Below the removable covers of a bench instrument, each side of the case needs a fixed lower skin. Two per instrument make 1,000 a year.

- The case's sides lie 280 mm from its centre line. The skin runs from below the base pan up to a straight 1 mm seam; the cover above begins 124.5 mm over the bench.
- The pan's flat underside is 20 mm above the bench. It has M4 threads 240 mm from the centre line, at 65, 345 and 625 mm from the front seam.
- The case is 690 mm deep from that seam; leave 0.5 mm at each end.
- The lower corner continues the front panel's 14 mm outside radius.
- Rubber feet, 40 mm across, stand 200 mm from the centre line.
- It is seen, touched and wiped with 70% ethanol.

The pan's threads are symmetrical about the middle of the depth. One part can therefore serve both sides if its own holes are symmetrical too: three 4.5 mm holes, 280 mm apart. Turned by 180 degrees, the right panel becomes the left.

It is one L of 1.5 mm DC01, 689 mm long, 105 mm high and 55 mm wide underneath. The bottom leg lies against the pan, and its screws are out of sight. It ends 225 mm from the centre line, 5 mm short of the feet.

The bend has a 12.5 mm inside radius, which gives the 14 mm outside. The blank is laser cut and its edges are brushed, because hands touch them. It is then folded and powder coated for the wiping. The upper edge stays plain and ends at 123.5 mm, 1 mm below the cover.

The model, in CadQuery:

```python
"""Side panel, as fitted at the right. y = 0 is the middle of the case's depth, 345 mm behind the front seam; z = 0 is the bench."""

import cadquery as cq

HALF = 280
DEPTH = 690
CORNER = 14
SHEET = 1.5
FOOT = 20
BOTTOM = FOOT - SHEET
SEAM = 1
SIDE_SEAM = 124
SIDE_RETURN, SIDE_SCREW_X, SIDE_SCREWS = 55, 240, (-280, 0, 280)
CLEAR = {3: 3.4, 4: 4.5, 5: 5.5, 6: 6.6}

top = SIDE_SEAM - SEAM / 2

panel = (
    cq.Workplane("XZ", origin=(0, (DEPTH - SEAM) / 2, 0))
    .moveTo(HALF - SIDE_RETURN, BOTTOM)
    .lineTo(HALF - CORNER, BOTTOM)
    .tangentArcPoint((HALF, BOTTOM + CORNER), relative=False)
    .lineTo(HALF, top)
    .lineTo(HALF - SHEET, top)
    .lineTo(HALF - SHEET, BOTTOM + CORNER)
    .tangentArcPoint((HALF - CORNER, FOOT), relative=False)
    .lineTo(HALF - SIDE_RETURN, FOOT)
    .close()
    .extrude(DEPTH - SEAM)
)

panel = (
    panel.copyWorkplane(cq.Workplane("XY", origin=(0, 0, FOOT)))
    .pushPoints([(SIDE_SCREW_X, y) for y in SIDE_SCREWS])
    .hole(CLEAR[4], SHEET)
)

result = panel
```
